A busway joint is clamped by one bolt with 38 kN. At each end of the stack a plate must spread that force from a 72 mm spring over the earth plates of two sections. That makes 4,000 a year.

From the bolt's axis: the earth plates are 151 mm high, start 10.5 mm to each side and are flat out to 119 mm. The joint is lowered over them from above while slack, so their top edges meet this part's lower edge first. Insulating keys, 3 mm wide, stand 3.5 mm out of the earth plates, 42 to 47 mm to each side, from 64.5 to 77.5 mm above the axis.

A 20 mm square tube passes through the middle and keys the plate. At one end of the joint a steel bar, 40 mm wide and 145 mm high, lies 13.5 to 23.5 mm out from the earth plates. This part must keep it from turning.

Pressing gives a thin plate the depth it needs against bending, and one stroke forms lips and ribs together. I use 3 mm galvanised steel, 206 x 152 mm, with a 20.8 mm square hole that slides on the tube.

Lips along the top and bottom stiffen it lengthwise. They stand 13 mm high and step up to 20 mm over the middle 154 mm. There they overlap the steel bar by 6.5 mm, and 146 mm between them leaves it 1 mm of play in all.

Two upright ribs, 86 mm apart, stiffen it the other way. The flat between them is 73 mm wide, enough for the spring. Toward the lips the ribs swell into gussets, and their hollows take the keys. The whole lower edge curves outward, so it rides over the earth plates. Slots 3 mm wide relieve the sheet where the lips end.

The model, in CadQuery:

```python
"""Pressure plate. Two ribs, which flare into gussets under the stepped lips. The whole lower edge curves away, to ride over an earth plate."""

import cadquery as cq

TUBE_R = 2
PLATE_L, PLATE_H, PLATE_T, PLATE_R, PLATE_CORNER = 206, 152, 3, 3, 2
PLATE_HOLE = 20.8  # slides on the tube when coated
LIP_L, LIP_H, STEP_L, STEP_H, LIP_R = 184, 13, 154, 20, 3
RELIEF, RELIEF_DEPTH = 3, 7  # where the lips end
RIB_PITCH, RIB_R, RIB_SUNK, RIB_BLEND = 86, 6.5, 0.5, 2
GUSSET_START, GUSSET_FULL, GUSSET_R, GUSSET_BLEND = 49, 61, 11.5, 14
ON_FLOOR = (True, True, False)


def on_rib_rim(edge):
    """Whether an edge runs round the mouth of a rib, rather than across the rib or at the plate's ends."""
    centre = edge.Center()
    across = edge.BoundingBox().ylen < 0.1 and abs(centre.y) < PLATE_H / 2 - 2 * PLATE_T
    return abs(centre.x) < LIP_L / 2 and not across


def plate_form(level):
    """All that lies over the pressure plate's back (level 0) or over its face (level PLATE_T)."""
    high, under = 2 * STEP_H, PLATE_T - level
    half = [(RIB_R, GUSSET_START), (GUSSET_R, GUSSET_FULL), (GUSSET_R, PLATE_H / 2 + PLATE_T), (0, PLATE_H / 2 + PLATE_T)]
    half = [(max(r - under, 0), y) for r, y in half]
    points = [(r, -y) for r, y in reversed(half)] + half
    profile = (
        cq.Sketch()
        .polygon(points + points[:1])
        .vertices(cq.selectors.BoxSelector((0, -PLATE_H / 2, -1), (STEP_H, PLATE_H / 2, 1)))
        .fillet(GUSSET_BLEND)
        .reset()
    )
    rib = cq.Workplane("XY").placeSketch(profile).revolve(360, (0, 0, 0), (0, 1, 0))

    form = (
        cq.Workplane("XY", origin=(0, 0, level))
        .box(LIP_L + RELIEF + 2 * STEP_H, PLATE_H - 2 * level, high - level, centered=ON_FLOOR)
        .edges("|X")
        .edges("<Z")
        .fillet(PLATE_R + under)
    )
    corner_x = (LIP_L + RELIEF + STEP_H) / 2
    corners = (
        cq.Workplane("XY", origin=(0, 0, level))
        .pushPoints([(-corner_x, 0), (corner_x, 0)])
        .box(STEP_H, (PLATE_H + STEP_H) / 2, high - level, centered=(True, False, False))
    )
    form = form.union(corners)  # flat upper corners; the lower ones follow the bend
    for x in (-RIB_PITCH / 2, RIB_PITCH / 2):
        form = form.cut(rib.translate((x, 0, -RIB_SUNK)))
    return form.edges("not |X").filter(on_rib_rim).fillet(RIB_BLEND + under)


back, face = plate_form(0), plate_form(PLATE_T)
outline = (
    cq.Workplane("XY")
    .box(LIP_L, PLATE_H, 2 * LIP_H)
    .edges("|Y")
    .fillet(LIP_R)
    .union(cq.Workplane("XY").box(STEP_L, PLATE_H, 2 * STEP_H).edges("|Y").fillet(LIP_R))
    .union(cq.Workplane("XY").box(PLATE_L, PLATE_H, 2 * (PLATE_T + PLATE_R)))
)
hole = (
    cq.Workplane("XY")
    .box(PLATE_HOLE, PLATE_HOLE, STEP_H, centered=ON_FLOOR)
    .edges("|Z")
    .fillet(TUBE_R)
)
reliefs = (
    cq.Workplane("XY")
    .rarray(LIP_L + RELIEF, PLATE_H, 2, 2)
    .slot2D(2 * RELIEF_DEPTH, RELIEF, 90)
    .extrude(STEP_H)
)
plate = (
    back.cut(face)
    .intersect(outline)
    .cut(hole)
    .cut(reliefs)
    .edges("|Z")
    .edges("<X or >X")
    .fillet(PLATE_CORNER)
)

result = plate
```
